Wood pellets are emptied from a grill's hopper through an opening in its floor. This part closes the opening from below and is moved by a finger.

- The floor is 2 mm steel. The opening is 76 mm wide and 36 mm from front to back.
- An M10 bolt hangs from the floor 44 mm in front of the opening's centre. The part turns on it, and a spring washer under the bolt's head supplies friction.
- The hopper's rear face is 68 mm behind the bolt. The finger must find the part there.
- Below the floor, everything within 90 mm of the bolt is free.
- Pellets are 6 mm across. A full hopper presses on the closed part with about 12 N.
- Rain and pellet dust reach it, and it rubs on the floor at each use.
- 300 a year.

Paint would wear off a part that rubs, so I use 2 mm stainless steel 304, laser-cut with one fold.

The blade is 84 × 44 mm and overlaps the opening by 4 mm on every side. It sits on a 22 mm wide arm, with a 26 mm round hub at the pivot. The hole is 10.3 mm, so it turns freely on the M10 bolt.

With 12 N acting 36 mm from the edge of the bolt's head, the arm sees 12 × 36 ÷ (22 × 2² ÷ 6) = 29 MPa. Thicker sheet is not needed.

The arm runs on past the blade to a tab folded down 22 mm. The tab stands 72 mm from the pivot, 4 mm behind the hopper's rear face, where a finger finds it without looking. Its corners are rounded to 6 mm.

The part in FreeCAD (millimetres):

```python
"""Dump gate, drawn upside down: the pivot is at the origin, x points to the hopper's rear, and the face on z = 0 rubs on the floor."""

import math

import FreeCAD as App
import Part
from FreeCAD import Vector

THIN = 2
PLAY = 0.3
DAMPER_HUB = 13
CHUTE = (80, 40)
GATE_ARM = 44
GATE_LAP = 4


def tab(width, height, t, radius):
    """A finger tab, folded up from an edge along y at x = 0."""
    # The inside radius is one thickness.
    y = -width / 2
    s = math.sqrt(0.5)
    outer = Part.Arc(
        Vector(0, y, 0),
        Vector(2 * t * s, y, 2 * t * (1 - s)),
        Vector(2 * t, y, 2 * t),
    )
    inner = Part.Arc(
        Vector(t, y, 2 * t),
        Vector(t * s, y, t * (2 - s)),
        Vector(0, y, t),
    )
    upright = Part.makePolygon([
        Vector(2 * t, y, 2 * t),
        Vector(2 * t, y, height),
        Vector(t, y, height),
        Vector(t, y, 2 * t),
    ])
    foot = Part.makePolygon([
        Vector(0, y, t),
        Vector(-t, y, t),
        Vector(-t, y, 0),
        Vector(0, y, 0),
    ])
    wire = Part.Wire([outer.toShape()] + upright.Edges + [inner.toShape()] + foot.Edges)
    solid = Part.Face(wire).extrude(Vector(0, width, 0))
    corners = [
        e for e in solid.Edges
        if e.BoundBox.ZMin > height - 0.1 and e.BoundBox.YLength < 0.1
    ]
    return solid.makeFillet(radius, corners)


DUMP = (CHUTE[0] - 2 * THIN, CHUTE[1] - 2 * THIN)

w, d = (size + 2 * GATE_LAP for size in DUMP)
flap = Part.makeBox(d, w, THIN, Vector(GATE_ARM - d / 2, -w / 2, 0))
flap = flap.makeFillet(GATE_LAP, [e for e in flap.Edges if e.BoundBox.ZLength > THIN / 2])
arm = Part.makeBox(GATE_ARM + d / 2 + THIN, 22, THIN, Vector(0, -11, 0))
finger = tab(22, 22, THIN, 6).translated(Vector(GATE_ARM + d / 2 + THIN, 0, 0))
gate = (
    Part.makeCylinder(DAMPER_HUB, THIN)
    .multiFuse([flap, arm, finger])
    .cut(Part.makeCylinder((10 + PLAY) / 2, THIN))
    .removeSplitter()
)

result = gate
Part.show(result)
```
